One end of a pump's motor shaft carries a fan that must blow air inward, over the crank and on to the motor. Seen from its free end, the shaft turns clockwise at 1,450 rpm; it measures 10.97 mm, with a flat 4.5 mm from its axis. The fan sits between a counterweight and a spring clip 12 mm further out, 18.5 mm wide, whose 7.6 mm mouth faces the flat's side. Round it, the casing leaves a radius of 45 mm, the air inside can reach 90 °C, and 1,500 fans of this hand are needed a year.

Nylon PA6 stands the warmth, and injection moulding forms blades and hub in one piece.

Six blades reach a diameter of 82 mm, about 4 mm clear of the casing. Each rises 8 mm across its width. The width grows from 6 mm at the root to 26 mm at the tip, so the angle falls from 53° to 17° and the blade advances at a similar rate along its length. The blades slope so that clockwise rotation drives air toward the motor. They don't overlap, so the core can rise under each one.

The D-shaped bore is 10.88 mm, a press fit of 0.09 mm, and its flat carries the torque. Only the outer 7 mm grips; the first 5 mm is opened to 12 mm at the mouth, narrowing to 11.2 mm, which guides the fan onto the shaft.

The gate is a 3.4 mm tab on the hub's end. It stands in the clip's mouth, so its stub never lifts the clip off its seat.

The part in CadQuery (millimetres):

```python
"""Left fan."""

import cadquery as cq

SHAFT_D = 11
FLAT = 4.5
FAN_D, FAN_H, FAN_HUB, FAN_SEAT, BLADES = 82, 12, 17, 7, 6
BLADE_CHORDS = [(FAN_HUB / 2 - 1.5, 3), (FAN_D / 2 - 2, 13)]
GATE_TAB_D, FAN_GATE = 3.4, (0, FLAT + 2, FAN_H + 2)


def rod(d, z0, z1, end):
    return (
        cq.Workplane("XZ")
        .polyline([(0, z0), (d / 2, z0), (end / 2, z1), (0, z1)])
        .close()
        .revolve(360, (0, 0), (0, 1))
    )


def blade():
    """One twisted blade."""
    (r0, chord0), (r1, chord1) = BLADE_CHORDS

    def section(chord):
        return [(-chord, 1), (chord, FAN_H - 3), (chord, FAN_H - 1), (-chord, 3)]

    return (
        cq.Workplane("YZ", origin=(r0, 0, 0))
        .polyline(section(chord0))
        .close()
        .workplane(offset=r1 - r0)
        .polyline(section(chord1))
        .close()
        .loft(ruled=True)
    )


def make_fan(left=False):  # one of each hand, so that both blow into their crankcases
    if left:
        return make_fan().mirror("YZ")
    fan = rod(FAN_HUB, 0, FAN_H, end=FAN_HUB - 0.25)
    for i in range(BLADES):
        fan = fan.union(blade().rotate((0, 0, 0), (0, 0, 1), i * 360 / BLADES))

    flat = cq.Workplane("XY").center(0, FLAT + 2).rect(SHAFT_D, 4).extrude(FAN_H)
    bore = cq.Workplane("XY").circle((SHAFT_D - 0.12) / 2).extrude(FAN_H).cut(flat)
    fan = fan.cut(bore)
    fan = fan.cut(rod(SHAFT_D + 1, 0, FAN_H - FAN_SEAT, end=SHAFT_D + 0.2))

    # gate tab; it stands free in the clip's mouth
    tab = rod(GATE_TAB_D, FAN_H, FAN_GATE[2], end=GATE_TAB_D - 0.2)
    return fan.union(tab.translate((FAN_GATE[0], FAN_GATE[1], 0)))


result = make_fan(left=True)
```
